- Steps down the speed in a toy robot's foot. Two of these sit in each foot, one behind the other; 240,000 a year in all.
- Input: an 8-tooth pinion, module 0.5, 20°, tip radius 2.7. Output: a 30-tooth wheel. Both centres are 9.55 from this gear's axis.
- It runs free on a fixed 2 mm steel pin.
- Datum: underside of the gear. The first gear drives a 1.5 mm wide wheel starting at 1.75 mm; the second drives a 3 mm wide wheel, also from 1.75.
- The lid's boss is at 5.1 mm.
- Worst load: the second gear drives an axle with 0.065 N m at a pitch radius of 7.5 mm.
- Greased, indoors.

One gear can serve both stages if its pinion is long enough for the wider wheel. I run the pinion to 4.85 mm, which covers 1.75 to 4.75 and leaves 0.25 mm to the lid. That saves a second tool and stops mix-ups in assembly.

- **Teeth:** 30 on the wheel, 1.5 mm wide, and 8 on the pinion: 3.75:1. An ordinary 8-tooth pinion would be badly undercut, so its teeth are shifted outward by 0.53 of a module and the wheel's inward. The contact ratio is 1.3.
- **Strength:** 0.065 N m / 7.5 mm = 8.7 N on a tooth 3 mm wide. With a form factor of 0.35 that is 8.7 / (3 × 0.5 × 0.35) = 17 MPa.
- **Bore:** 2.1 mm, which leaves 0.5 mm of wall under the pinion's teeth.

Acetal bears that stress and runs on steel with a little grease. The gear is moulded, with a pin gate on its flat face, clear of the teeth.

The model, in FreeCAD:

```python
"""Compound gear."""

import math
import FreeCAD as App
import Part
from FreeCAD import Vector


def tan(degrees):
    return math.tan(math.radians(degrees))


def polar(radius, degrees):
    return Vector(radius * math.cos(math.radians(degrees)), radius * math.sin(math.radians(degrees)), 0)


MODULE = 0.5
PINION_TEETH = 8
WHEEL_TEETH = 30
SHIFT = 0.53
TIPS, ROOTS, THINNED = (2.7, 7.87), (1.56, 6.68), 0.04  # radii of pinion and wheel, for a contact ratio of 1.3, and 1.1 with all play taken up; the wheel's teeth are thinned for backlash
GEAR_FACE = 1.5
OUTPUT_FACE = 3
GEAR_GAP = 0.25
SHAFT = 2
COMPOUND_LONG = GEAR_FACE + GEAR_GAP + OUTPUT_FACE + 0.1


def gear_outline(teeth):
    """Involute teeth of 20 degrees; the pinions are shifted out and the wheels in. One tooth points along x."""
    wheel = teeth == WHEEL_TEETH
    shift, pitch = -SHIFT if wheel else SHIFT, MODULE * teeth / 2
    base, root, tip = pitch * math.cos(math.radians(20)), ROOTS[wheel], TIPS[wheel]

    def involute(r):
        a = math.acos(min(base / r, 1))
        return math.tan(a) - a

    def half(r):
        return math.degrees((math.pi / 2 + 2 * shift * tan(20) - wheel * THINNED / MODULE) / teeth + involute(pitch) - involute(r))

    radii, edges = (base, (2 * base + tip) / 3, tip), []
    for a in (k * 360 / teeth for k in range(teeth)):
        up, down = [polar(r, a - half(r)) for r in radii], [polar(r, a + half(r)) for r in reversed(radii)]
        edges += [Part.makeLine(polar(root, a - half(base)), up[0]), Part.Arc(*up).toShape(),
                  Part.makeLine(up[-1], down[0]), Part.Arc(*down).toShape(),
                  Part.makeLine(down[-1], polar(root, a + half(base))),
                  Part.makeLine(polar(root, a + half(base)), polar(root, a + 360 / teeth - half(base)))]
    return Part.Face(Part.Wire(edges))


wheel = gear_outline(WHEEL_TEETH).extrude(Vector(0, 0, GEAR_FACE))
pinion = gear_outline(PINION_TEETH).extrude(Vector(0, 0, COMPOUND_LONG))
hole = Part.makeCylinder(SHAFT / 2 + 0.05, COMPOUND_LONG + 2, Vector(0, 0, -1))

result = wheel.fuse(pinion).removeSplitter().cut(hole)
Part.show(result)
```
